A drone's wing ends in a flat cut, raked 3° so that the trailing edge lies 13 mm further out than the leading edge, and this piece closes it. The section at the cut has a 254 mm chord, 13% thickness and 3.5% camber. The skins are 0.6 mm thick with foam core behind them, and their bare edges need covering against weather and knocks. Some customers will add a winglet. For its tongue it needs a slot 58 × 3 mm, which starts 82 mm behind the leading edge and lies 5 to 8 mm above the chord line, and for its fasteners two 5 mm holes: 32 mm aft and 4 mm up, and 162 mm aft and 6.5 mm up. Apart from the winglet the piece carries only handling loads. We build 60 aircraft a year, with two tips each.

With so little load, the lightest thing that stays flat and takes glue will do: 3 mm plywood, cut by laser and painted with the wing.

The outline follows the wing's outer faces and doesn't sit inside them, so the rib covers the skins' edges and the core behind them. It has no lightening holes, since it is there to close the wing's end. The only openings are the winglet's slot and two 5 mm holes, all cut in the same pass as the outline, so their positions need no drilling jig. The slot's ends are rounded at 1.4 mm. Without a winglet these three openings would let rain into the wing, so each tip that leaves without one gets a strip of self-adhesive PVC, 150 × 15 × 0.3 mm, over the slot and both holes after painting. Together they span 135 × 7.5 mm, so the strip has 7.5 mm to stick on at each end and 3.75 mm above and below. It peels off when a winglet is fitted. One shape serves both wings, turned over.

CAD program (OpenSCAD, mm):

```openscad
// Tip rib. Closes the tip; the slot and the two holes take an optional winglet, and a PVC strip covers them without one.

$fn = 96;

UP = 1;
DOWN = -1;
RIM = 0.09; // half the glue line between two half shells
FOIL_WALL = 0.6;
ROOT_CHORD = 477;
TIP_CHORD = 254;
TIP_SETBACK = 18;
TIP_RAKE = 3;
ROOT_THICK = 0.15;
TIP_THICK = 0.13;
CAMBER = 0.035;
PANEL_LENGTH = 1783;
TIP_T = 3;

FOIL_STEPS = 140; // from the leading to the trailing edge
eps = 0.1;

module window(x0, x1, y0, y1, radius) {
    translate([x0, y0])
        offset(r = radius) offset(delta = -radius)
            square([x1 - x0, y1 - y0]);
}

module disc(x, y, d) {
    translate([x, y]) circle(d = d);
}

function foil_thickness(s) =
    5 * (0.2969 * s - 0.126 * pow(s, 2) - 0.3516 * pow(s, 4) + 0.2843 * pow(s, 6) - 0.1036 * pow(s, 8));

function foil_mean(u) = CAMBER * (1 - pow((u - 0.4) / (u < 0.4 ? 0.4 : 0.6), 2));

// (x, z) on the upper or lower face; s runs from 0 at the leading to 1 at the trailing edge.
function foil_half(s, le, chord, thick, way) =
    let (u = s * s)
    [le - u * chord,
     chord * (foil_mean(u) + way * thick * foil_thickness(s)) + way * u * (FOIL_WALL + RIM)];

function panel_foil(s, y, way) =
    let (root = foil_half(s, 0, ROOT_CHORD, ROOT_THICK, way),
         tip = foil_half(s, -TIP_SETBACK, TIP_CHORD, TIP_THICK, way))
    root + (tip - root) * y / PANEL_LENGTH;

// The section along the raked tip.
function raked(s, way) =
    let (u = panel_foil(s, PANEL_LENGTH, way)[0],
         p = panel_foil(s, PANEL_LENGTH - (u + TIP_SETBACK) * tan(TIP_RAKE), way))
    [(p[0] + TIP_SETBACK) / cos(TIP_RAKE), p[1]];

module foil_face() {
    polygon(concat(
        [for (k = [FOIL_STEPS : -1 : 0]) raked(k / FOIL_STEPS, UP)],
        [for (k = [1 : FOIL_STEPS]) raked(k / FOIL_STEPS, DOWN)]
    ));
}

difference() {
    linear_extrude(height = TIP_T, center = true)
        foil_face();
    linear_extrude(height = TIP_T + 2 * eps, center = true) {
        window(-140, -82, 5, 8, 1.4);
        disc(-32, 4, 5);
        disc(-162, 6.5, 5);
    }
}
```
